- Lower half of a drone's slide-out battery pack, about 72 g in all; 60,000 a year.
- Datum: centreline, bay floor, face of the aircraft's power plug.
- Bay: 30.6 mm wide, widening to 35.2 mm from 47 mm back; the body ends at 68.3 mm. Guide ribs, 1.5 to 10 mm back, leave 30.15 mm at the floor and 30.4 mm at 10.3 mm up.
- Catch faces in both side walls, 64.7 mm back. The pack must lock there and release by two fingers at the tail.
- Contents: two cells, 27 × 56 × 8 mm, stacked; they swell by a tenth. A foam pad, 24 × 36 × 0.5 mm, lies on top.
- Power socket, 12 × 6.5 × 5 mm, at the front, contacts 3.7 mm up.
- Circuit board with its underside 18.6 mm up: screws 11.3 mm each side, 6.1 mm back; ears to 14.8 mm each side, 34.5 to 39.5 mm back.
- Lid, 30.2 × 68.5 mm, joins permanently 10.3 mm up. Three slots rise from its joint, narrowing by 3° a side: one in the front wall, 8.6 mm wide at its top, to stay open for USB from 15.5 to 18.9 mm up; and one in each side wall for the board's ears, 33.9 to 40.1 mm back at its top, 19.4 mm up. The tray fills them below.
- Lithium pack safety tests; half-metre drops.

Lithium cells call for a flame-rated case and the finger release for a springy one. PC-ABS V0 gives both in one moulding and welds to a lid of the same plastic. The grade must be rated V-0 at 0.8 mm, the floor's thickness under the cells; many are only from 1.5 mm. The weld is ultrasonic, and on a flat rim it would take only in patches: a ridge to melt, 0.3 mm high, runs round the tray's rim, broken only by the tongues.

Walls are 1.2 mm and the floor 0.8 mm; under the power socket it is 1.0 mm, which sets the height of the contacts. The inside is at least 27.5 mm wide for the 27 mm cells. Two posts carry the board 17.8 mm above the tray's floor; the cells take 16 mm and the tape under each 0.05 mm, so 1.7 mm stays for swelling, and a tenth takes 1.6 mm of it. A floor of 1.0 mm would leave 1.5 mm, which is 0.1 mm too little. The foam pad would leave only 1.2 mm free and, even squeezed flat to some 0.1 mm, would use up all that is to spare and press on cells and board: its designer is asked to leave it out, as tape holds the cells. Two tongues rise beside the cells to support the board's ears, and a third closes the lid's USB opening from below.

Each latch is a 1.2 mm thick arm moulded on the side, with ridged finger pads behind the body's tail. Its barb stands 0.95 mm proud, and the 1.15 mm gap behind the arm lets it pull in fully. A low fence holds the power socket; its window in the front wall is the only feature that needs a slide.

The part in build123d (millimetres):

```python
"""Battery tray. The origin is the aircraft's: the bay floor is z = 22.7, the face of the power plug y = -13, and +y points to the tail."""

import math
from build123d import *

SIDES = (1, -1)
THIN, FLOOR = 1.0, 0.8  # the tray's floor under the power socket, and elsewhere
DRAFT = math.tan(math.radians(0.7))
SHUT = math.tan(math.radians(3))  # edges of openings, along which a mould's halves shut on each other
COVE = 0.6  # inside corners between walls
PLAY = 0.1  # a side, between mouldings
SMALL_SCREW = 1.4
PILOT = 0.8  # of the screw's diameter
SMALL_BOSS = 3.0
TAIL = 55.3
DECK = (21.6, 22.7)  # the battery slides on it
PACK_HALF, PACK_Y, PACK_Z = 15.1, (-12.5, 56.0), (DECK[1], 33.0, 44.7)  # underside, weld seam, top of the lid
CAP = [(7.5, 19.0, 17), (PACK_HALF, 24.6, 6.8), (PACK_HALF, PACK_Y[1], 4)]
CELL = (27.0, 56.0, 8.0)
CELL_FLOOR, TAPE, SWELLING = PACK_Z[0] + FLOOR, 0.05, 1.7  # tape lies under each cell; the room over them is a tenth of their stack, and 0.1 to spare
PACK_BOARD_Z = CELL_FLOOR + 2 * (TAPE + CELL[2]) + SWELLING
BOARD_EAR = (14.8, 21.5, 26.5)  # each ear of the pack board lies in a slot between tray and lid: to x, from y, to y
LATCH_X, LATCH_Z, LATCH_Y = (16.25, 17.45), 23.6, (40.4, 42.7, 51.5, 63.5)  # root from and to, barb, tip; 3.4 N on each pad free it
PAD_X, PAD_RIDGES = (17.9, 18.5), [LATCH_Y[3] - 0.8 - 2.2 * k for k in (2, 1, 0)]
BARB_X = 18.4
SOCKET, SOCKET_FLOOR = (12.0, 6.5, 5.0), PACK_Z[0] + THIN
SOCKET_Z = SOCKET_FLOOR + 2.7  # its contacts
TRAY_WALL = 1.2
RIDGE = 0.3  # height of the ridge on the rim, which the ultrasonic weld melts
USB_HALF, USB_Z = 4.3, (PACK_BOARD_Z - 3.1, PACK_BOARD_Z + 0.3)  # opening of the USB micro-B socket
PACK_BOARD, PACK_SCREWS = (13.6, -11.2, 30.0, PACK_BOARD_Z, 0.8), [(11.3, -6.9)]


def mirrored(places):
    """Each (x, y) on both sides."""
    return [(s * x, y) for x, y in places for s in SIDES]


def both(half):
    """A symmetric outline from its +x half."""
    return [*half, *[(-x, y, r) for x, y, r in reversed(half)]]


def oblong(x0, x1, y0, y1, radius=0):
    (x0, x1), (y0, y1) = sorted((x0, x1)), sorted((y0, y1))
    return [(x0, y0, radius), (x1, y0, radius), (x1, y1, radius), (x0, y1, radius)]


def on_side(corners, side):
    """An outline drawn at +x, on that side."""
    return [(side * x, y, r) for x, y, r in corners][::side]


def outline(corners, z=0, inset=0, lean=0):
    """A wire through corners (x, y, radius), anticlockwise, set in by inset, at height z + lean y."""
    points = [Vector(x, y) for x, y, _ in corners]
    ways = [(b - a).normalized() for a, b in zip(points, points[1:] + points[:1])]
    bends = []
    for k, (_, _, radius) in enumerate(corners):
        a, b = ways[k - 1], ways[k]
        turn = math.atan2(a.cross(b).Z, a.dot(b))
        inward = Vector(-a.Y - b.Y, a.X + b.X).normalized()
        tip = points[k] + inward * inset / math.cos(turn / 2)
        r = radius and max(radius - inset * math.copysign(1, turn), 0.2)
        reach, rise = r * abs(math.tan(turn / 2)), math.copysign(r / math.cos(turn / 2) - r, turn)
        bends.append([Vector(p.X, p.Y, z + lean * p.Y) for p in (tip - a * reach, tip + inward * rise, tip + b * reach)])
    edges = []
    for corner, bend, following in zip(corners, bends, bends[1:] + bends[:1]):
        if corner[2]:
            edges.append(Edge.make_three_point_arc(*bend))
        edges.append(Edge.make_line(bend[2], following[0]))
    return Wire(edges)


def tapered(corners, *levels, plane=Plane.XY):
    """The outline lofted through levels (z, inset)."""
    return Solid.make_loft([plane * outline(corners, *level) for level in levels], ruled=True)


def prism(corners, z0, z1, inset=0, plane=Plane.XY):
    return Solid.extrude(Face(plane * outline(corners, z0, inset)), plane.z_dir * (z1 - z0))


def drafted(corners, root, tip, inset=0, plane=Plane.XY):
    """The outline at its root, narrowing toward its tip by the draft."""
    return tapered(corners, (root, inset), (tip, inset + DRAFT * abs(tip - root)), plane=plane)


def leaning(corners, narrow, wide, inset=0, plane=Plane.XY):
    """An opening of that outline at its narrow end, widening so that the mould can shut along its edges."""
    return tapered(corners, (narrow, inset), (wide, inset - SHUT * abs(wide - narrow)), plane=plane)


def block(x0, x1, y0, y1, z0, z1):
    return prism(oblong(x0, x1, y0, y1), z0, z1)


def rib(x0, x1, y0, y1, root, tip, plane=Plane.XY):
    """A rib of that size at its tip."""
    return drafted(oblong(x0, x1, y0, y1), root, tip, -DRAFT * abs(tip - root), plane)


def rod(x, y, z0, z1, d0, d1=None, plane=Plane.XY):
    """A cylinder, or a cone from d0 at z0 to d1 at z1."""
    foot = Plane(plane.from_local_coords((x, y, z0)), plane.x_dir, plane.z_dir * math.copysign(1, z1 - z0))
    if d1 is None:
        return Solid.make_cylinder(d0 / 2, abs(z1 - z0), foot)
    return Solid.make_cone(d0 / 2, d1 / 2, abs(z1 - z0), foot)


def boss(x, y, root, tip, d, plane=Plane.XY):
    """A round boss of diameter d at its tip."""
    return rod(x, y, root, tip, d + 2 * DRAFT * abs(tip - root), d, plane)


def bore(x, y, mouth, floor, d, plane=Plane.XY, lead=0.25):
    """A hole with a lead-in at its mouth; a deep one has draft about its mean size."""
    depth = abs(floor - mouth)
    sizes = (d + DRAFT * depth, d - DRAFT * depth) if depth > 4 else (d, None)
    return rod(x, y, mouth, floor, *sizes, plane) + rod(x, y, mouth, mouth + math.copysign(lead + 0.1, floor - mouth), d + 2 * lead, d - 0.2, plane)


def coved(room, way, radius=COVE):
    """A room with the edges of its furthest face that way rounded."""
    return room.fillet(radius, room.faces().sort_by(Axis((0, 0, 0), way))[-1].edges())


def eased(corners, radius):
    """The outline with no corner sharper than that."""
    return [(x, y, max(r, radius)) for x, y, r in corners]


def footed(feature, way, radius=COVE):
    """A boss or rib with its root rounded into the flat wall that lies that way."""
    root = feature.faces().sort_by(Axis((0, 0, 0), way))[-1]
    wall = Solid.extrude(Face.make_rect(200, 200, Plane(root.center(), z_dir=way)), way)
    whole = (feature + wall).solid()
    return whole.fillet(radius, whole.faces().filter_by(lambda face: face.inner_wires())[0].inner_wires()[0].edges()) - wall


DOWN = (0, 0, -1)
PACK_PLAN = both([(PACK_HALF, PACK_Y[0], 1.5), CAP[-1]])
SWITCH_Z = PACK_BOARD[3] + PACK_BOARD[4]


def socket_window(y0=PACK_Y[0] - 1):
    return block(-SOCKET[0] / 2 + 0.6, SOCKET[0] / 2 - 0.6, y0, PACK_Y[0] + TRAY_WALL + 0.3, SOCKET_Z - 1.9, SOCKET_Z + 1.9)


def usb_slot(play=0.0):
    """The charging socket slides up it; a tongue of the tray closes it below."""
    return leaning(oblong(-USB_HALF, USB_HALF, PACK_Y[0] - 0.3, PACK_Y[0] + TRAY_WALL + 0.5), USB_Z[1], PACK_Z[1] - 1, play)


def ear_slot(side, play=0.0):
    """In the lid's wall: a tongue of the tray fills it up to the ear of the pack board."""
    return leaning(oblong(side * (PACK_HALF - 2), side * (PACK_HALF + 0.3), BOARD_EAR[1] - 0.6, BOARD_EAR[2] + 0.6), SWITCH_Z, PACK_Z[1] - 1, play)


def weld_ridge():
    """Under the middle of the lid's wall, all round; 0.6 wide at its foot and 0.1 at its crest."""
    foot, crest = PACK_Z[1], PACK_Z[1] + RIDGE
    return tapered(PACK_PLAN, (foot, 0.25), (crest, 0.5)) - tapered(PACK_PLAN, (foot, 0.85), (crest, 0.6))


low, seam, _ = PACK_Z
(inner, outer), (root, free, barb, tip) = LATCH_X, LATCH_Y
ridges = [corner for y in PAD_RIDGES for corner in ((PAD_X[0], y - 0.8, 0), (PAD_X[1], y - 0.3, 0), (PAD_X[1], y + 0.3, 0), (PAD_X[0], y + 0.8, 0))]
latch = [(PACK_HALF - 0.6, root, 0), (outer, root, 1), (outer, barb - 3, 0), (BARB_X, barb - 0.4, 0), (BARB_X, barb, 0), (outer, barb, 0),
         (outer, TAIL + 0.4, 0), (PAD_X[0], TAIL + 0.7, 0), *ridges, (inner, tip, 0.4), (inner, free, 0.5), (PACK_HALF - 0.6, free, 0)]
with BuildPart() as tray:
    add(drafted(PACK_PLAN, seam, low))
    chamfer(tray.faces().sort_by(Axis.Z)[0].edges(), 0.4)
    add([drafted(on_side(latch, s), seam, LATCH_Z, -0.03) for s in SIDES])
    add(coved(drafted(eased(PACK_PLAN, 2), seam, CELL_FLOOR, TRAY_WALL), DOWN), mode=Mode.SUBTRACT)
    half, back = SOCKET[0] / 2 + 0.15 + TRAY_WALL, PACK_Y[0] + 2 * TRAY_WALL + SOCKET[1] + 0.2  # a fence holds the socket; its round stops short of the cells
    add(footed(rib(-half, half, PACK_Y[0] + THIN, back, CELL_FLOOR, SOCKET_Z + 2), DOWN, COVE / 2))
    add(drafted(oblong(-half, half, PACK_Y[0], back + 0.1), seam, SOCKET_FLOOR, TRAY_WALL), mode=Mode.SUBTRACT)
    # two posts and two tongues carry the pack board clear of the cells
    add([footed(boss(x, y, CELL_FLOOR, PACK_BOARD_Z, SMALL_BOSS + 0.2), DOWN) for x, y in mirrored(PACK_SCREWS)])
    add([rib(s * (x + 1), s * (PACK_HALF - 0.7), y - 0.55, y + 0.55, CELL_FLOOR, seam) for s in SIDES for x, y in PACK_SCREWS])
    add([bore(x, y, PACK_BOARD_Z, PACK_BOARD_Z - 8, PILOT * SMALL_SCREW) for x, y in mirrored(PACK_SCREWS)], mode=Mode.SUBTRACT)
    add([drafted(oblong(s * (PACK_HALF - TRAY_WALL), s * PACK_HALF, BOARD_EAR[1] - 2, BOARD_EAR[2] + 2), seam, PACK_BOARD_Z, -0.03) & ear_slot(s, PLAY) for s in SIDES])
    add(drafted(oblong(-USB_HALF - 1, USB_HALF + 1, PACK_Y[0], PACK_Y[0] + TRAY_WALL), seam, USB_Z[0], -0.03) & usb_slot(PLAY))
    add(weld_ridge())
    add(socket_window(), mode=Mode.SUBTRACT)

result = tray.part
```
